Where a cross brace meets a landing leg of a spraying drone, two mirrored halves close round both tubes, and this is the right-hand half, needed 160,000 times a year. From the point where the tube axes cross, which lies in the parting plane, the 28.575 mm leg runs straight up and down, and the 22.225 mm brace leaves 7.4° above square, starts 16.5 mm out and has a 4.5 mm hole through it at 45 mm; the halves share that M4 bolt and two more, 22 mm out from the leg's axis at 25 mm above and 24 mm below. A hard landing pulls the brace away from the leg with 450 N, in wet and chemical mist at up to 45 °C.

At 160,000 a year, a half shell that opens in one direction suits injection moulding: both tube seats open along the mould's pull and all three bolt holes run along it, so no slides are needed. PA6-GF30 is stiff enough to keep its grip and doesn't corrode against the tubes.

The shell is about 3 mm thick round each tube and holds the leg over some 62 mm, so that the brace can't rock. The leg's seat has exactly the tube's diameter, and the brace's has 0.3 mm of play because its bolt locks it. The face stops 0.2 mm short of the parting plane. The two halves thus leave a gap of 0.4 mm, and the screws squeeze the leg instead of closing face on face.

A web 3.3 mm thick joins the barrels and takes the two clamping screws. A boss at the brace bolt leaves 3.7 mm of plastic outside the tube, loaded with 225 / (4 × 3.7) = 15 MPa.

The part in build123d (millimetres):

```python
"""Brace clamp right.

The tube axes cross at the origin; y runs up the leg, x out toward the brace, and this half lies on the negative side of the parting plane z = 0.
"""

from math import acos, cos, radians, sin, tan
from build123d import *

CLEAR = {2: 2.4, 2.5: 2.9, 3: 3.4, 4: 4.5, 5: 5.5, 6: 6.6, 8: 8.4}
LEG_D = 28.575
BRACE_D = 22.225
BRACE_BOLT = 45
BRACE_ANGLE = 7.4
CLAMP_BOLTS, CLAMP_FLANGE, CLAMP_BOSS, CLAMP_SPLIT = [(22, 25), (22, -24)], 3.5, 15, 0.2
CUT, KEEP = Mode.SUBTRACT, Mode.INTERSECT
Z = Vector(0, 0, 1)
ALONG_Y = Plane.ZX  # sketches in (z, x), drawn along y


def outline(*corners):
    """A sketch through corners (x, y) or (x, y, radius)."""
    points, spans = [Vector(*c[:2]) for c in corners], []
    for k, corner in enumerate(corners):
        p = points[k]
        if len(corner) < 3 or not corner[2]:
            spans.append((p, None, p))
            continue
        u, v = (points[k - 1] - p).normalized(), (points[(k + 1) % len(points)] - p).normalized()
        half = acos(u.dot(v)) / 2
        reach, crown = corner[2] / tan(half), corner[2] * (1 / sin(half) - 1)
        spans.append((p + u * reach, p + (u + v).normalized() * crown, p + v * reach))
    edges = []
    for (start, middle, end), following in zip(spans, spans[1:] + spans[:1]):
        if middle is not None:
            edges.append(Edge.make_three_point_arc(start, middle, end))
        if (following[0] - end).length > 1e-6:
            edges.append(Edge.make_line(end, following[0]))
    return Face(Wire(edges))


def oblong_corners(length, width, radius=0, at=(0, 0)):
    return [(at[0] + i * length / 2, at[1] + j * width / 2, radius) for i, j in ((1, 1), (-1, 1), (-1, -1), (1, -1))]


def oblong(length, width, radius=0, at=(0, 0)):
    return outline(*oblong_corners(length, width, radius, at))


def disc(d, at=(0, 0)):
    return Face(Wire.make_circle(d / 2, Plane((at[0], at[1], 0))))


def prism(sketch, z0, z1, draft=0.0, on=Plane.XY):
    """The sketch at z0, extruded to z1 and narrowing by the draft."""
    way = Z if z1 > z0 else -Z
    solid = Solid.extrude(Pos(0, 0, z0) * sketch, Z * (z1 - z0))
    if draft:
        flanks = [f for f in solid.faces() if abs(f.normal_at().Z) < 0.5]
        solid = solid.draft(flanks, Plane((0, 0, z0), z_dir=way), draft)
    return on * solid


def pad(sketch, z0, z1, draft=0.0, on=Plane.XY, mode=Mode.ADD):
    add(prism(sketch, z0, z1, draft, on), mode=mode)


def pocket(sketch, z0, z1, draft=0.0, on=Plane.XY):
    pad(sketch, z0, z1, draft, on, CUT)


def round_body(*corners, on=Plane.XY):
    """Corners (r, z) revolved about z."""
    return on * Solid.revolve(Plane.XZ * outline(*corners), 360, Axis.Z)


def spin(*corners, on=Plane.XY, mode=Mode.ADD):
    add(round_body(*corners, on=on), mode=mode)


def beyond(point, normal, size=2400):
    """All that lies on the far side of a plane."""
    return prism(oblong(size, size), 0, size, on=Plane(point, z_dir=normal))


BRACE_WAY = Vector(cos(radians(BRACE_ANGLE)), sin(radians(BRACE_ANGLE)))


def brace_clamp_body(side):
    with BuildPart() as part:
        spin((0, -32), (LEG_D / 2 + 3, -31), (LEG_D / 2 + 3, 31), (0, 32), on=ALONG_Y)
        spin((0, 0), (BRACE_D / 2 + 3, 0), (BRACE_D / 2 + 3, 55), (0, 56), on=Plane((0, 0, 0), x_dir=Z * -side, z_dir=BRACE_WAY))
        pad(outline((10, 30), (26, 30.5, 4), (40, 12), (40, -4), (26, -29.5, 4), (10, -30)), 0, side * CLAMP_FLANGE, 2)
        pad(disc(9.5, tuple(BRACE_WAY * BRACE_BOLT)), side * 10, side * CLAMP_BOSS, 2)
    return part.part


side = -1

body = brace_clamp_body(side)
with BuildPart() as part:
    add(body)
    add(beyond(Z * side * CLAMP_SPLIT, Z * side), mode=KEEP)
    pocket(disc(LEG_D), -40, 40, on=ALONG_Y)
    pocket(disc(BRACE_D + 0.3), 0, 60, on=Plane((0, 0, 0), x_dir=Z * -side, z_dir=BRACE_WAY))
    for at in (*CLAMP_BOLTS, tuple(BRACE_WAY * BRACE_BOLT)):
        pocket(disc(CLEAR[4] + 0.3, at), 0, side * 16, 0.6)

result = part.part
```
